The left flank of a reception robot's torso needs a white cover. Datum: floor and robot's centre; x left, y rearward, mm.

It closes the side between chest shield and back cover, tucking under their rims with room for 11 mm piping, and meets the hip cover at z 698. The arm's shaft comes out at y 36, z 1,100, through an opening 84 wide and 118 high. The hanging arm stays outside x 216.

Fixing points on the frame:
- chest plate, rear face y −123: M3 at (x 120, z 950) and (92, 800)
- back plate, rear face y 8: M3 at (74, 858)
- shoulder plate, top z 1,170: M4 at (x 90, y 60)

The back cover lifts off for service. It is placed by 15 × 5 magnets meeting at y 148, at (x 128, z 1,010) and (84, 836), and takes an M4 screw from below at (x 11, y 135), where its lug's underside lies at z 709. Warm air from the computer must get out. Five a year.

The shape curves both ways and needs lugs pointing in three directions, so a formed sheet would want many glued brackets. I sinter it in PA12 with a 2.4 mm wall, then fill and paint it.

All fixing points grow out of the wall as 6 mm lugs. Their M3 holes are 3.8 mm, which takes up the scatter of a large print against a metal frame. Two pockets hold the magnets flush at y 148, so the back cover finds its place before its screws go in.

Front and rear edges stop 13.2 mm under the outer skin of shield and back cover. That leaves the piping its room and hides the cut edge.

At the bottom a floor closes the space behind the hip. It carries a boss for the back cover's M4 screw and three vent slots, 30 × 5 mm, which face down and stay out of sight. The flank is fullest near the shoulder, at x 208, which keeps it 8 mm inside the hanging arm.

The model, in CadQuery:

```python
"""Left side shell."""

import math
import cadquery as cq

WAIST_Y = -10
SHOULDER_Y = 36
SHOULDER_Z = 1100
SHELL, SKIN = 3, 2.4  # walls of the formed and of the sintered covers
PIPING_D = 11
PIPING_SINK = 0.4
CROWN_X = 200
CHEST = [(-171, 430, -126, 430), (-177, 570, -131, 570), (-181, 712, -136, 712), (-182, 850, -144, 850), (-180, 960, -142, 960), (-170, 1060, -130, 1052), (-147, 1125, -111, 1109),
         (-108, 1180, -81, 1151), (-57, 1221, -42, 1184), (0, 1241, 2, 1199), (60, 1240, 48, 1199), (118, 1213, 94, 1178), (162, 1158, 124, 1133), (190, 1090, 146, 1076),
         (201, 1010, 154, 1005), (196, 900, 142, 900), (181, 790, 126, 790), (167, 660, 112, 660)]
SCREEN_T = 32
SCREEN_Y = -158
HIP_Z = 698
FLANK = [(HIP_Z, (176, -130), (170, -113), (119, -64), (103, 0), (84, 62), (46, 125), (24, 158)),
         (740, (183, -131), (177, -113), (125, -64), (108, 0), (96, 62), (84, 122), (73, 154)),
         (800, (193, -131), (188, -113), (136, -66), (118, 0), (109, 64), (113, 124), (109, 151)),
         (870, (203, -130), (198, -112), (151, -68), (135, 2), (124, 72), (133, 130), (132, 154)),
         (950, (208, -126), (204, -108), (168, -66), (160, 14), (141, 88), (149, 138), (149, 159)),
         (1020, (208, -118), (205, -100), (185, -58), (193, 28), (163, 106), (159, 141), (158, 158)),
         (1075, (203, -108), (201, -90), (195, -50), (208, 36), (179, 104), (165, 131), (163, 147)),
         (1125, (190, -90), (191, -72), (193, -34), (202, 36), (184, 90), (169, 113), (165, 128)),
         (1165, (174, -70), (176, -50), (180, -16), (184, 36), (176, 78), (167, 98), (164, 116)),
         (1225, (151, -60), (152, -40), (153, -10), (154, 36), (154, 72), (155, 92), (156, 110))]
ARMHOLE_W, ARMHOLE_H = 84, 118
CLEAR = {2: 2.4, 2.5: 2.9, 3: 3.4, 4: 4.5, 5: 5.5, 6: 6.6, 8: 9}
PRINT_PLAY = 0.4
SHEET = 3.04
STOUT = 4.76
HIP_TOP = 695
COLUMN_W = 30
COLUMN_L = 470
BRIDGE_Z = HIP_TOP + COLUMN_L + STOUT
PLATE_Y, BACK_Y = SCREEN_Y + SCREEN_T, WAIST_Y + COLUMN_W / 2  # faces of the chest plate and the back plate
CHEST_LUGS, BACK_LUG, TOP_LUG, LUG_T, MAGNETS, MAGNET_Y = [(120, 950), (92, 800)], (74, 858), (90, 60), 6, [(128, 1010), (84, 836)], 148
MAGNET_D = 15
MAGNET_T = 5
COVER_LUG = (11, 135, 709)


def curve(rows):
    """A natural cubic spline through rows of numbers, as a function of 0 to 1 along it."""
    steps = [math.dist(a, b) for a, b in zip(rows, rows[1:])]
    knots, lean, bend = [0], [0], [[0] * len(rows[0])]
    for step in steps:
        knots.append(knots[-1] + step)
    for a, b, c, g, h in zip(rows, rows[1:], rows[2:], steps, steps[1:]):
        pivot = 2 * (g + h) - g * lean[-1]
        bend.append([(6 * ((w - v) / h - (v - u) / g) - g * m) / pivot for u, v, w, m in zip(a, b, c, bend[-1])])
        lean.append(h / pivot)
    bend.append(bend[0])
    for k in range(len(rows) - 2, 0, -1):
        bend[k] = [m - lean[k] * n for m, n in zip(bend[k], bend[k + 1])]

    def at(t):
        k = min(max(sum(knot <= t * knots[-1] for knot in knots) - 1, 0), len(steps) - 1)
        f, h = (t * knots[-1] - knots[k]) / steps[k], steps[k]
        return tuple(u + f * (v - u) - f * (1 - f) * h * h / 6 * ((2 - f) * m + (1 + f) * n) for u, v, m, n in zip(rows[k], rows[k + 1], bend[k], bend[k + 1]))
    return at


def along(rows, count):
    """So many rows at even steps on the curve through the given ones."""
    return [*map(curve(rows), (k / (count - 1) for k in range(count)))]


def inset(grid, depth):
    """The net of points that lies depth inside a net whose rows rise and run anticlockwise."""
    def moved(i, j):
        row, n = grid[i], len(grid[i])
        across = row[min(j + 1, n - 1)] - row[max(j - 1, 0)]
        up = (grid[i + 1][j] - row[j]).normalized() if i == 0 else (row[j] - grid[i - 1][j]).normalized()
        if 0 < i < len(grid) - 1:
            up = up + (grid[i + 1][j] - row[j]).normalized()
        return row[j] - across.cross(up).normalized() * depth
    return [[moved(i, j) for j in range(len(row))] for i, row in enumerate(grid)]


def level(row, z):
    return [cq.Vector(p.x, p.y, z) for p in row]


def spline(points):
    return cq.Edge.makeSpline(points, parameters=list(range(len(points))))


def arch(points, *corners):
    """A curve through points, closed by straight lines over corners."""
    rest = [points[-1], *corners, points[0]]
    return cq.Wire.assembleEdges([spline(points), *(cq.Edge.makeLine(a, b) for a, b in zip(rest, rest[1:]))])


def wall_between(outer, inner):
    """A wall lofted between two nets of points."""
    return cq.Solid.makeLoft([
        cq.Wire.assembleEdges([spline(a), cq.Edge.makeLine(a[-1], b[-1]), spline(b), cq.Edge.makeLine(b[0], a[0])])
        for a, b in zip(outer, inner)
    ])


chest_rows = curve(CHEST)


def chest_point(t, x, depth=0):
    """A point of the band that shield and back cover are cut from: t along it, x across it, depth under it."""
    def outer(t, x):
        y, z, side_y, side_z = chest_rows(t)
        return cq.Vector(x, y + (side_y - y) * (x / CROWN_X) ** 2, z + (side_z - z) * (x / CROWN_X) ** 2)
    normal = (outer(t, x + 1) - outer(t, x - 1)).cross(outer(t + 0.001, x) - outer(t - 0.001, x)).normalized()
    flat = cq.Vector(0, normal.y, normal.z)
    return outer(t, x) - flat * (depth / flat.Length ** 2)


def chest_net(depth):
    return [[chest_point(k / 44, x, depth) for k in range(45)] for x in range(-240, 241, 120)]


def chest_body(depth=0):
    return cq.Solid.makeLoft([arch(row, cq.Vector(row[0].x, row[-1].y, 400), cq.Vector(row[0].x, row[0].y, 400)) for row in chest_net(depth)])


def flank_net(rows, depth):
    """The torso's left side at one depth. It runs out through shield and back cover."""
    grid = []
    for z, *flat in along([(z, *(v for point in points for v in point)) for z, *points in rows], 26):
        line = along(list(zip(flat[::2], flat[1::2])), 22)
        (front_x, front_y), (rear_x, rear_y) = line[0], line[-1]
        line = [(front_x, front_y - 15 * k) for k in (3, 2, 1)] + line + [(rear_x, rear_y + 15 * k) for k in (1, 2, 3)]
        grid.append([cq.Vector(x, y, z) for x, y in line])
    room = inset(grid, depth)
    return [level(room[0], grid[0][0].z), *room[1:-1], level(room[-1], grid[-1][0].z)]


def flank_body(rows, depth):
    return cq.Solid.makeLoft([arch(row, cq.Vector(-140, row[-1].y, row[0].z), cq.Vector(-140, row[0].y, row[0].z)) for row in flank_net(rows, depth)])


def block(x, y, z):
    """A block between three pairs of limits."""
    return cq.Workplane("XY", origin=(x[0], y[0], z[0])).box(x[1] - x[0], y[1] - y[0], z[1] - z[0], centered=False)


def boss(d, axis, span, place):
    """A cylinder along y or z over span; place holds its other two coordinates."""
    low, high = span
    if axis == "y":
        return cq.Workplane("XZ", origin=(place[0], low, place[1])).circle(d / 2).extrude(low - high)
    return cq.Workplane("XY", origin=(place[0], place[1], low)).circle(d / 2).extrude(high - low)


RIM_DEPTH = SHELL + PIPING_D - 2 * PIPING_SINK
SEAM = 3  # half the gap between this shell's floor and the right one's, which piping fills


def make_side_shell():
    """The left one. It parts from the hip shell at the hip's crease, to fit the printer."""
    lugs = (
        block((TOP_LUG[0] - 9, 230), (TOP_LUG[1] - 12, TOP_LUG[1] + 12), (BRIDGE_Z, BRIDGE_Z + LUG_T))
        .cut(boss(CLEAR[4], "z", (BRIDGE_Z, BRIDGE_Z + LUG_T), TOP_LUG))
    )
    for (x, z), y in [*((lug, PLATE_Y + SHEET) for lug in CHEST_LUGS), (BACK_LUG, BACK_Y + SHEET)]:
        lug = block((x - 9, 230), (y, y + LUG_T), (z - 10, z + 10))
        lugs = lugs.union(lug.cut(boss(CLEAR[3] + PRINT_PLAY, "y", (y, y + LUG_T), (x, z))))
    for x, z in MAGNETS:
        lug = block((x - 11, 230), (MAGNET_Y - MAGNET_T - 3, MAGNET_Y), (z - 11, z + 11))
        lugs = lugs.union(lug.cut(boss(MAGNET_D + PRINT_PLAY, "y", (MAGNET_Y - MAGNET_T, MAGNET_Y), (x, z))))

    floor = (
        block((SEAM, 120), (72, 170), (HIP_Z + 0.3, HIP_Z + 0.3 + SKIN))
        .union(boss(12, "z", (HIP_Z + 0.3, COVER_LUG[2]), COVER_LUG[:2]))
        .cut(boss(CLEAR[4], "z", (HIP_Z, COVER_LUG[2]), COVER_LUG[:2]))
    )
    for y in (84, 96, 108):
        floor = floor.cut(block((12, 42), (y, y + 5), (HIP_Z, HIP_Z + 5)).edges("|Z").fillet(2))  # vents in the floor behind the hip
    lugs = lugs.union(floor).intersect(cq.Workplane(obj=flank_body(FLANK, SKIN / 2)))

    armhole = (
        cq.Workplane("YZ", origin=(150, SHOULDER_Y, SHOULDER_Z))
        .slot2D(ARMHOLE_H, ARMHOLE_W, 90)
        .extrude(80)
    )
    return (
        cq.Workplane(obj=wall_between(flank_net(FLANK, 0), flank_net(FLANK, SKIN)))
        .cut(armhole)
        .union(lugs)
        .intersect(cq.Workplane(obj=chest_body(RIM_DEPTH)))
    )


result = make_side_shell()
```
